Each of a small quadcopter's four motors drives its rotor through one spur step, and this is the driving gear, needed 120,000 times a year. It is pressed on a 1.5 mm motor shaft whose knurl, 1.6 mm over its teeth, runs from 0.5 to 4 mm from the shaft's end; it meshes at 14 mm centres with a 60-tooth acetal gear of module 0.4, 20° pressure angle and profile shift -0.3, whose face covers 0.7 to 3.7 mm from that same end, and the ratio is 6 to 1. It carries 4.6 mN m at up to 34,800 rpm in vented, unsealed air, and must stay within 4.5 mm of the shaft's end and 5.6 mm diameter to clear the motor's mounting.

Six to one against 60 teeth fixes 10 teeth. So few teeth are thin at the root, so I shift the profile by +0.3. This thickens them, and with the mating gear's -0.3 the centres stay at 14 mm. The tip circle is 5.04 mm, inside the 5.6 mm allowed.

The load is 4.6 / 2 = 2.3 N at the pitch circle. Brass C360 turns and hobs freely and runs well against acetal. A blank is turned and drilled from bar and then hobbed.

The bore is a plain 1.5 mm, and the shaft's knurl cuts its own seat 0.05 mm deep a side. That leaves 0.82 mm of brass under the tooth roots. Small chamfers at both ends lead the shaft in. The width of 4 mm covers the mating face with 0.7 mm over at one end and 0.3 mm at the other. Teeth are thinned by 0.04 mm as this gear's share of the backlash.

The part in build123d (millimetres):

```python
"""Pinion."""

import math
from build123d import *

MODULE = 0.4
PINION_TEETH = 10
SHIFT = 0.3
BACKLASH = 0.04
MOTOR_SHAFT_D = 1.5
PINION_W = 4


def cone(x, y, z0, z1, d0, d1):
    return Solid.make_cone(d0 / 2, d1 / 2, abs(z1 - z0), Plane((x, y, z0), z_dir=(0, 0, z1 - z0)))


def toothed(teeth, shift):
    """The outline of an involute spur gear of 20 degrees, with a tooth on +x."""
    pitch, angle = MODULE * teeth / 2, math.radians(20)
    base, tip, root = pitch * math.cos(angle), pitch + MODULE * (1 + shift), pitch - MODULE * (1.25 - shift)
    involute = lambda r: math.sqrt(r * r / base**2 - 1) - math.acos(base / r) if r > base else 0
    half = lambda r: (MODULE * (math.pi / 2 + 2 * shift * math.tan(angle)) - BACKLASH) / 2 / pitch + involute(pitch) - involute(r)
    at, edges = lambda r, a: (r * math.cos(a), r * math.sin(a)), []
    radii = [root + (tip - root) * k / 4 for k in range(5)]
    for mid in (2 * math.pi * k / teeth for k in range(teeth)):
        edges += [Edge.make_spline([at(r, mid - half(r)) for r in radii]), Edge.make_three_point_arc(at(tip, mid - half(tip)), at(tip, mid), at(tip, mid + half(tip))),
                  Edge.make_spline([at(r, mid + half(r)) for r in radii[::-1]]),
                  Edge.make_three_point_arc(at(root, mid + half(root)), at(root, mid + math.pi / teeth), at(root, mid + 2 * math.pi / teeth - half(root)))]
    return Face(Wire(edges))


with BuildPart() as pinion:
    extrude(toothed(PINION_TEETH, SHIFT), PINION_W)
    Hole(MOTOR_SHAFT_D / 2)
    add([cone(0, 0, z, z + s * 0.15, MOTOR_SHAFT_D + 0.3, MOTOR_SHAFT_D) for z, s in ((0, 1), (PINION_W, -1))], mode=Mode.SUBTRACT)

result = pinion.part
```
